The lower half of a robot's mist atomizer stands on the deck, carries the liquid tank on its rim and shelters basin, fan and electronics. From the middle of the seam under the tank, front negative: the tank is 360 mm square and weighs about 19 kg full. The mounting plate lies 159 mm down; M5 threads 3 mm below it, at (±105, ±115) mm, are reached through 11.2 mm holes. The basin's underside, 3.4 mm down, needs screw points at (55, -116), (-100, -70) and (±104, 80). Its 18 mm drain spout passes the floor at (80, 41) into a downpipe of 22 mm bore, whose rim stands 3 mm under the floor. The front takes a 132 × 93 mm panel and a potentiometer with an M7 bush, 58 mm down. The rear takes the fan's air inlet, 39 mm down, with a 122 × 58 mm filter under a grille that is held by two 2.9 mm tapping screws, 65 mm off the middle. It also takes two 16 mm sockets, 88 mm down and 16 mm off the middle. Drips must not collect inside. 500 a year.

Posts, feet, recess and air slots in one shell call for a moulding. ABS with 3 mm walls and 1 degree of draft carries the tank easily: 190 N on the rim is under 0.1 MPa.

It is moulded feet up. Two slides form what the draw cannot: the panel's recess in front, and air slots and socket holes behind. The nine slots, 48 × 7 mm, are the air inlet, so nearly all the air passes the filter.

Five feet, 36 mm wide at the floor, bridge the 22 mm between floor and plate; the middle one takes no screw. They are cored from below, so the floor inside stays level and drains. Water leaves round the spout, through a 21.3 mm hole. The foot screws stand in towers 12 mm above the floor, out of the wet. Each tower is bored for a pressed-in metal sleeve that reaches the deck and takes the screw's preload, since plastic would creep.

Four hollow pillars carry the basin. Coring keeps their walls near that of the shell, which limits sink marks. Corners behind the bevels have a 3 mm radius.

The part in FreeCAD (millimetres):

```python
"""Housing."""

import FreeCAD as App
import Part
from FreeCAD import Vector
import math

PILOT = {2.9: 2.3, 3.5: 2.8}
SKIRT_Z = 118
SHELL_H = 240
DECK_Z = SKIRT_Z + SHELL_H


def pairs(*points):
    """Each point and its twin across the robot's middle."""
    return [(side * x, y) for x, y in points for side in (1, -1)]


def corners(dx, dy, x=0, y=0):
    return [(x + i * dx / 2, y + j * dy / 2) for j in (-1, 1) for i in (1, -1)]


PLATE_T = 3
PLATE_Z = DECK_Z + PLATE_T
SEAM_Z = 520
CUBE = 360
HOUSING_H = 137
EDGE_R, BEVEL, WALL = 36, 19, 3
DRAFT = 1  # the upright faces lean in from the seam
INSIDE_R = WALL / 2
ROOT_R = WALL / 4
BEVEL_R = WALL
SEAM_GAP = 1
PANEL = (132, 93)
PANEL_Z = -58
RECESS = 1
FEET, FOOT_D, FOOT_H = corners(210, 230), 36, SEAM_Z - HOUSING_H - PLATE_Z
FOOT_SLEEVE, SLEEVE_GRIP, TOWER_D, SPRUE_D = (10, 5.3, 40), 0.08, 16, 7  # the sleeves stand on the deck, locate the housing and take the screws' preload
PILLARS, PILLAR_D, PILLAR_BOSS = [(55, -116), (-100, -70), *pairs((104, 80))], 26, 11
SOCKETS, MIST_PLUG = pairs((16, -88)), dict(d=16, socket=11.5, depth=13, tail=26)  # GX16 in the rear wall: power, signal
GRILLE_Z = -39
GRILLE_BOSS = 4.5
GRILLE_SCREWS = pairs((65, 0))
TRAY_Z = -0.4
DRAIN_AT = (80, 41)
DRAIN_HOLE = 21


def holes(z, points, d, depth):
    """Drills that go down from the level z."""
    return [Part.makeCylinder(d / 2, depth, Vector(x, y, z), Vector(0, 0, -1)) for x, y in points]


def wall_holes(y, points, d, depth):
    """Drills that go toward the rear from y, at points (x, z)."""
    return [Part.makeCylinder(d / 2, depth, Vector(x, y, z), Vector(0, 1, 0)) for x, z in points]


def posts(points, d, z0, z1, taper=0):
    """Round bosses of diameter d at z0, which narrow toward z1 by the taper in degrees."""
    height = abs(z1 - z0)
    tip = d / 2 - height * math.tan(math.radians(taper))
    low, high = (d / 2, tip) if z1 > z0 else (tip, d / 2)
    return [Part.makeCone(low, high, height, Vector(x, y, min(z0, z1))) for x, y in points]


def panel(width, height, radius, z):
    """The outline of a rounded rectangle."""
    arcs = []
    for n, (i, j) in enumerate([(1, 1), (-1, 1), (-1, -1), (1, -1)]):
        center = Vector(i * (width / 2 - radius), j * (height / 2 - radius), z)
        arcs.append(Part.makeCircle(radius, center, Vector(0, 0, 1), 90 * n, 90 * n + 90))
    edges = []
    for n, arc in enumerate(arcs):
        edges += [Part.makeLine(arcs[n - 1].Vertexes[-1].Point, arc.Vertexes[0].Point), arc]
    return Part.Wire(edges)


def slot(x, y, z, length, width):
    """An upright slot in the plane at y."""
    r, s = width / 2, (length - width) / 2
    a, b = Vector(x + r, y, z - s), Vector(x + r, y, z + s)
    c, d = Vector(x - r, y, z + s), Vector(x - r, y, z - s)
    return Part.Face(Part.Wire([
        Part.makeLine(a, b),
        Part.Arc(b, Vector(x, y, z + s + r), c).toShape(),
        Part.makeLine(c, d),
        Part.Arc(d, Vector(x, y, z - s - r), a).toShape(),
    ]))


def circles_at(part, z, points=None):
    """The round rims at this height: all of them, or those about the points."""
    rims = [
        e for e in part.Edges
        if len(e.Vertexes) == 1 and abs(e.CenterOfMass.z - z) < 0.01 and isinstance(e.Curve, Part.Circle)
    ]
    return [
        e for e in rims
        if not points or any((e.Curve.Center - Vector(x, y, z)).Length < 0.01 for x, y in points)
    ]


SLOPE = math.tan(math.radians(DRAFT))
PANEL_SEAT = App.Placement(
    Vector(0, -CUBE / 2, 0), App.Rotation(Vector(1, 0, 0), 90 + DRAFT)
) * App.Placement(Vector(0, PANEL_Z, -RECESS), App.Rotation())


def section(x, inset, offset=0):
    """The body's outline across X, with its lower corners rounded, drawn in by the offset."""
    lean = math.radians(DRAFT)
    top, bottom = 2 * BEVEL - offset, inset + offset - HOUSING_H
    radius = EDGE_R - inset - offset

    def half_width(z):
        return CUBE / 2 - inset - offset / math.cos(lean) + z * SLOPE

    reach = radius * math.tan(math.radians(45 - DRAFT / 2))
    middle = math.radians(45 + DRAFT / 2)
    y = half_width(bottom) - reach
    z = bottom + reach * math.cos(lean)
    points = [
        (y, bottom),
        (y + radius * math.cos(middle), bottom + radius - radius * math.sin(middle)),
        (half_width(z), z),
        (half_width(top), top),
    ]
    a, b, c, d = [Vector(x, y, z) for y, z in points]
    e, f, g, h = [Vector(x, -y, z) for y, z in points]
    return Part.Wire([
        Part.makeLine(e, a),
        Part.Arc(a, b, c).toShape(),
        Part.makeLine(c, d),
        Part.makeLine(d, h),
        Part.makeLine(h, g),
        Part.Arc(g, f, e).toShape(),
    ])


def half_cube(inset=0):
    """The housing's body: front and rear edges rounded, side faces bevelled all round."""
    flank = CUBE / 2 - BEVEL - inset * math.tan(math.radians(22.5))
    rise = BEVEL + 1
    barrel = Part.Face(section(-flank, inset)).extrude(Vector(2 * flank, 0, 0))
    bevel = Part.makeLoft([section(flank, inset), section(flank + rise, inset, rise)], True, True)
    body = barrel.fuse([bevel, bevel.mirror(Vector(0, 0, 0), Vector(1, 0, 0))]).removeSplitter()
    top, bottom = CUBE / 2 - inset, inset - HOUSING_H
    low = top + bottom * SLOPE
    sides = Part.Face(Part.makePolygon([
        Vector(top, -CUBE, 0),
        Vector(low, -CUBE, bottom),
        Vector(-low, -CUBE, bottom),
        Vector(-top, -CUBE, 0),
        Vector(top, -CUBE, 0),
    ])).extrude(Vector(0, 2 * CUBE, 0))
    return body.common(sides).removeSplitter()


def cube_room():
    """The room inside the housing, rounded behind the bevels."""
    room = half_cube(WALL)
    # The edges round the bevels hardly move along X
    edges = [
        e for e in room.Edges
        if abs(e.Vertexes[0].X - e.Vertexes[-1].X) < BEVEL / 2 and e.CenterOfMass.z < -WALL
    ]
    return room.makeFillet(BEVEL_R, edges)


def seam_outline(z, inset):
    a = CUBE / 2 - inset
    b = CUBE - BEVEL - inset * math.sqrt(2) - a
    points = [(a, -b), (a, b), (b, a), (-b, a), (-a, b), (-a, -b), (-b, -a), (b, -a), (a, -b)]
    return Part.Face(Part.makePolygon([Vector(x, y, z) for x, y in points]))


PILLAR_TOP, FLOOR_Z, FOOT_Z = TRAY_Z - WALL, WALL - HOUSING_H, -HOUSING_H - FOOT_H
TOWER_Z = FOOT_Z - PLATE_T + FOOT_SLEEVE[2]
AIR_SLOTS = [(11 * k, GRILLE_Z) for k in range(-4, 5)]

housing = half_cube()
housing = housing.cut(Part.makeBox(2 * CUBE, 2 * CUBE, CUBE, Vector(-CUBE, -CUBE, -SEAM_GAP)))
housing = housing.fuse(seam_outline(0, SEAM_GAP).extrude(Vector(0, 0, -SEAM_GAP))).removeSplitter()  # leaves the shadow line at the seam
housing = housing.cut(cube_room())

# The feet are cored from below, so that the floor drains to its weep; the screws stand in towers above it
housing = housing.fuse(posts(FEET + [(0, 0)], FOOT_D, -HOUSING_H, FOOT_Z, 3)).removeSplitter()
housing = housing.cut(posts(FEET + [(0, 0)], FOOT_D - 2 * WALL - 0.5, FOOT_Z, -HOUSING_H, 1))
housing = housing.fuse(
    posts([(0, 0)], SPRUE_D, -HOUSING_H, FOOT_Z, 1)
    + posts(FEET, TOWER_D, -HOUSING_H, FOOT_Z, 1)
    + posts(FEET, TOWER_D, FLOOR_Z, TOWER_Z, 1)
).removeSplitter()
housing = housing.makeFillet(ROOT_R, circles_at(housing, -HOUSING_H) + circles_at(housing, FLOOR_Z))
housing = housing.cut(holes(TOWER_Z, FEET, FOOT_SLEEVE[0] - SLEEVE_GRIP, TOWER_Z - FOOT_Z))

# Hollow pillars that carry the basin
housing = housing.fuse(posts(PILLARS, PILLAR_D, FLOOR_Z, PILLAR_TOP, 1.5)).removeSplitter()
housing = housing.cut(posts(PILLARS, PILLAR_D - 5, -HOUSING_H, PILLAR_TOP - WALL, 1.5)).removeSplitter()
housing = housing.makeFillet(INSIDE_R, circles_at(housing, FLOOR_Z, PILLARS) + circles_at(housing, PILLAR_TOP - WALL))
housing = housing.makeFillet(INSIDE_R + WALL, circles_at(housing, -HOUSING_H, PILLARS))
housing = housing.fuse(posts(PILLARS, 7, PILLAR_TOP - WALL, PILLAR_TOP - PILLAR_BOSS, 1)).removeSplitter()
housing = housing.makeFillet(ROOT_R, [e for e in circles_at(housing, PILLAR_TOP - WALL) if e.Curve.Radius < 4])
housing = housing.cut(holes(PILLAR_TOP, PILLARS, PILOT[3.5], PILLAR_BOSS))
housing = housing.cut(posts([DRAIN_AT], DRAIN_HOLE + 0.3, FLOOR_Z + 1, -HOUSING_H - 1, 2))  # for the overflow, and a weep into the downpipe

# Front: recess for the panel, holes for the potentiometer's bush and tab
width, height, depth = PANEL[0] + 0.6, PANEL[1] + 0.6, RECESS + 1
flare = depth * math.tan(math.radians(3))
recess = Part.makeLoft([
    panel(width, height, 4.3, 0),
    panel(width + 2 * flare, height + 2 * flare, 4.3 + flare, depth),
], True, True)
housing = housing.cut(recess.transformed(PANEL_SEAT.toMatrix()))
housing = housing.cut(wall_holes(-CUBE / 2, [(0, PANEL_Z)], 7.4, 2 * WALL))
housing = housing.cut(wall_holes(-CUBE / 2, [(7.8, PANEL_Z)], 3, 2 * WALL))

# Rear: air inlet and sockets
housing = housing.cut(wall_holes(CUBE / 2 - 2 * WALL, SOCKETS, MIST_PLUG["d"] + 0.3, 2 * WALL))
housing = housing.cut([slot(x, CUBE / 2, z, 48, 7).extrude(Vector(0, -2 * WALL, 0)) for x, z in AIR_SLOTS])
housing = housing.fuse([
    Part.makeCone(3.3, 3.1, GRILLE_BOSS + WALL + GRILLE_Z * SLOPE, Vector(x, CUBE / 2 - WALL, GRILLE_Z), Vector(0, 1, 0))
    for x, _ in GRILLE_SCREWS
]).removeSplitter()
housing = housing.cut(wall_holes(CUBE / 2 - 2 * WALL, [(x, GRILLE_Z) for x, _ in GRILLE_SCREWS], PILOT[2.9], 2 * WALL + GRILLE_BOSS))

result = housing.removeSplitter()
Part.show(result)
```
